Datum: the arm's pivot; x toward the wheel, z up, mm.

- Job: one side of a fork that carries the end wheel axle of a tracked robot. Two plates make a fork, inner faces 55 apart.
- Pivot: a 20 mm shoulder screw through both plates, in line; the arm swings 11° down and 19° up.
- Axle tube: 28 outside, at x 100, z 0, through both plates.
- Wheel rims turn 35.5 from the fork's middle plane.
- A shock's lower eye lies between the plates at x 62, z 19. Its M8 bolt, with a 13 mm head, goes in from outside.
- The shock's bracket is fixed to the axle tube.
- Load at the pivot with the shock fully pressed: 1,130 N across the arm and 920 N along it, shared by both plates.
- Mud and water. 800 a year.

Room sets the thickness. Between the fork's inner face and the wheel rim there are 8 mm, so a 4.76 mm plate leaves 3.2 mm for mud and weld pull; the next gauge, 6.35, would leave 1.7. I laser-cut it from S235 as a plain link with 22 mm radii round both ends.

The shock's bolt head would hit the plate on its way in, so an 18 mm round notch breaks the top edge at x 62. It leaves 32 mm of depth there. Each plate carries 565 N x 62 mm = 35 N m at that point, which is about 44 MPa, or some 50 MPa with the load along the arm.

The axle tube is welded into a 28.2 mm hole. The pivot hole is cut undersize and reamed to 20 mm through both plates after welding, because weld pull would otherwise leave the two holes out of line and bind the screw.

CAD program (CadQuery, mm):

```python
"""End arm plate, drawn flat with its pivot at the origin: y here is the arm's z (up), and z here is the plate's thickness."""

import math
import cadquery as cq

PLATE = 4.76
SEAM = 0.2  # gap at a welded seam, and play of a part in a cut hole
WHEEL_Z, WHEEL_PITCH = 110, 200
AXLE_D = 20
SLEEVE_D = 28
ELBOW_X = 400
EYE_R = 22
ACCESS_D = 18
SHOCK_L = 125  # between the eyes, under the empty robot
END_SHOCK = ((411, 243), (411 + SHOCK_L * math.sin(math.radians(24)), 243 - SHOCK_L * math.cos(math.radians(24))))  # upper and lower eye

x = 2.5 * WHEEL_PITCH - ELBOW_X
eye = (END_SHOCK[1][0] - ELBOW_X, END_SHOCK[1][1] - WHEEL_Z)

result = (
    cq.Workplane("XY")
    .moveTo(x / 2, 0)
    .slot2D(x + 2 * EYE_R, 2 * EYE_R)
    .extrude(PLATE)
    .moveTo(0, 0)
    .circle(AXLE_D / 2)
    .moveTo(x, 0)
    .circle((SLEEVE_D + SEAM) / 2)
    .moveTo(*eye)
    .circle(ACCESS_D / 2)  # the notch lets the shock's bolt in
    .cutBlind(PLATE)
)
```
